This is the lift-out seat for a source microplate; staff take it off without tools and wipe it with 70% ethanol. Measure from the seat's middle and the stage's top.

The plate is 127.76 x 85.48 mm with a flange 2.41 mm high, and its base sits at 4 mm. It is set down from above, perhaps by a robot, with up to 50 N anywhere. A jaw 60 mm wide, at 1 to 15 mm height, pushes it forward from behind with 10.6 N.

The stage is 193 mm wide, with an opening of 138 x 96 mm under the seat's middle. Its two studs at ±85 are 9.8 mm across for the first millimetre, then narrower. A 4 mm pin, 4 mm high, stands at 76, 5 mm behind the middle. The seat must fit one way round only.

From below, a nozzle with an 11 mm rim rises to 3.5 mm in a run, and to 4.5 mm at its stop. It reaches ±51.8 mm sideways and ±34.1 mm along the jaw's push, and widens from 3 mm below its rim. Build 200 a year.

A seat that is lifted out by hand should be light and easy to wipe, so I mill it from 8 mm of 6061.

The pocket is 86.2 mm wide and 128.4 mm long, narrowing to 128.1 mm at the corners, which place the plate within 0.2 mm each way. The walls stand 4 mm above the ledge, with a 1 mm lead-in; the 3 mm left straight still covers the flange. At the back, a 64 mm gap lets the jaw in.

The opening is 123 x 81 mm. At the outermost wells the nozzle clears it by 40.5 - 34.1 - 5.5 = 0.9 mm. The underside is cut back to 138 x 96 mm, which keeps that clearance where the nozzle widens. That leaves a ledge 1.5 mm thick. If 50 N rests on 10 mm of it, it sees 50 x 2.6 / (10 x 1.5² / 6) = 35 MPa.

Ears with 10 mm holes drop over the studs. The pin's hole lies off centre, so a seat turned round won't go down. The front edge has seven shallow notches.

The part in FreeCAD (millimetres):

```python
"""Source insert. The origin is on the stage's top, 42.4 mm behind the seat's middle; +Y points to the back."""

import FreeCAD as App
import Part
from FreeCAD import Vector


def pm(half, middle=0):
    return middle - half, middle + half


def grid(us, vs):
    return [(u, v) for u in us for v in vs]


NEST_L, NEST_W, NEST_Y, NEST_FLOOR, NEST_H, LEAD_IN = 128.4, 86.2, -42.4, 4, 8, 1  # SBS nest
CORNERS_L = 128.1  # SBS nest at its corner posts, which place the plate lengthwise
STUDS = grid(pm(85), [NEST_Y])
INSERT_Y, NOTCHES, NOTCH_PITCH, NOTCH_W, NOTCH_DEPTH = pm(52, NEST_Y), 7, 17.5, 15, 2.5
KEY_PIN = [(76, NEST_Y + 5)]  # the insert seats one way only
OPENING = pm(69), pm(48, NEST_Y)  # room for the nozzle under the outer wells
JAW_W = 60


def box(xs, ys, zs):
    size = [b - a for a, b in (xs, ys, zs)]
    return Part.makeBox(*size, Vector(xs[0], ys[0], zs[0]))


def round_corners(shape, r):
    """Fillet all the upright edges."""
    upright = [e for e in shape.Edges if e.BoundBox.ZLength > 0.1]
    return shape.makeFillet(r, upright)


def slab(xs, ys, r, z, thick):
    return round_corners(box(xs, ys, (z, z + thick)), r)


def pegs(spots, d, z, long):
    return [Part.makeCylinder(d / 2, long, Vector(x, y, z)) for x, y in spots]


def nest_pocket(body):
    """SBS nest: ledges, walls with a lead-in, relieved corners, a gap for the jaw and a dimple at A1."""
    walls = pm(CORNERS_L / 2), pm(NEST_W / 2, NEST_Y)
    body = body.cut(box(*walls, (NEST_FLOOR, NEST_H)))
    rim = []
    for e in body.Edges:
        c = e.CenterOfMass
        if (
            abs(c.z - NEST_H) < 0.01
            and abs(c.x) < CORNERS_L / 2 + 0.01
            and abs(c.y - NEST_Y) < NEST_W / 2 + 0.01
        ):
            rim.append(e)
    body = body.makeChamfer(LEAD_IN, rim)
    cuts = [slab(pm(NEST_L / 2), pm(32, NEST_Y), 2.5, NEST_FLOOR, NEST_H)]
    cuts += pegs(grid(*walls), 6.5, NEST_FLOOR, NEST_H)
    cuts.append(slab(pm(61.5), pm(40.5, NEST_Y), 6, 0, NEST_H))
    cuts.append(box(pm(JAW_W / 2 + 2), pm(20), (0, NEST_H)))
    cuts += pegs([(-69, -9)], 2.5, NEST_H - 1, 1)
    for tool in cuts:
        body = body.cut(tool)
    return body.removeSplitter()


def make_source_insert():
    body = box(pm(73), INSERT_Y, (0, NEST_H))
    body = body.fuse(box(pm(95), pm(11, NEST_Y), (0, NEST_H))).removeSplitter()
    body = round_corners(body, 6)
    body = nest_pocket(body)
    cuts = [slab(*OPENING, 8, 0, 2.5)]
    for i in range(NOTCHES):
        x = (i - (NOTCHES - 1) / 2) * NOTCH_PITCH
        cuts.append(slab(pm(NOTCH_W / 2, x), pm(5, INSERT_Y[0]), 2.5, NEST_H - NOTCH_DEPTH, NOTCH_DEPTH))
    cuts += pegs(STUDS, 10, 0, NEST_H)
    cuts += pegs(KEY_PIN, 5, 0, 5)
    for tool in cuts:
        body = body.cut(tool)
    return body.removeSplitter()


result = make_source_insert()
Part.show(result)
```
